We're building a round sandwich deck for a Mars landing platform, and this is its lower face. Take the deck's centre as datum.

- Above: a 92 mm foam core, glued on, with metal spools that run through it.
- Round the edge: an upright band with an inside radius of 823 mm, glued to you.
- Below: crushable honeycomb, glued on. At touchdown it and its thin casing push up with 103 kN in all, between radii of 208 and 458 mm, while the 280 kg platform stops.
- Radar: three M8 studs pass through to the spools, on a radius of 56 mm at 60°, 180° and 300°.
- Cable: a 20 mm bush at x = 140, y = 60.

The upper face is of the same stiffness. One is needed a year.

Touchdown is what bends this sheet. The honeycomb pushes near the middle while most of the mass lies further out. About 72 kN of inertia acts some 0.2 m outside the 450 mm circle, which gives roughly 5.1 kN·m per metre of that circle. With 4 mm faces 96 mm apart the stress is 5,100 / (4 × 96) = 13 MPa, far below what 6061-T6 bears.

The piece is a flat disc, so one laser cut from 4 mm sheet makes it, holes included. Its radius is 822.8 mm, which leaves 0.2 mm for glue inside the band.

There are only four holes: three of 9 mm for the radar's studs and one of 20 mm for the cable. The spools end against the sheet's inner face and are bonded there, so the large area over the honeycomb stays whole.

The model, in build123d:

```python
"""Deck bottom."""

from build123d import *

BOND = 0.2
DECK_R = 825
DECK_T = 100
DECK_SKIN = 4
BAND_T = 2
DUCT_AT, DUCT_D = (140, 60), 20  # way for the radar's cable
RADAR_POST_R = 56
FLIP = Rot(180, 0, 0)


def ring(count, first=0):
    return [Rot(0, 0, first + 360 * k / count) for k in range(count)]


def each(outer, inner):
    return [a * b for a in outer for b in inner]


def around(count, radius, first=0, z=0):
    return each(ring(count, first), [Pos(radius, 0, z)])


CLEAR = {3: 3.4, 5: 5.5, 6: 6.6, 8: 9}
UNDER = Pos(0, 0, -DECK_T)
RADAR_POSTS = each([UNDER * FLIP], around(3, RADAR_POST_R, 60))


def plan(places):
    return [(place.position.X, place.position.Y) for place in places]


def deck_plate(t, *holes):
    with BuildPart() as plate:
        with BuildSketch():
            Circle(DECK_R - BAND_T - BOND)
            for places, d in (*holes, ([Pos(*DUCT_AT)], DUCT_D)):
                with Locations(*plan(places)):
                    Circle(d / 2, mode=Mode.SUBTRACT)
        extrude(amount=t)
    return plate.part


result = deck_plate(DECK_SKIN, (RADAR_POSTS, CLEAR[8]))
```
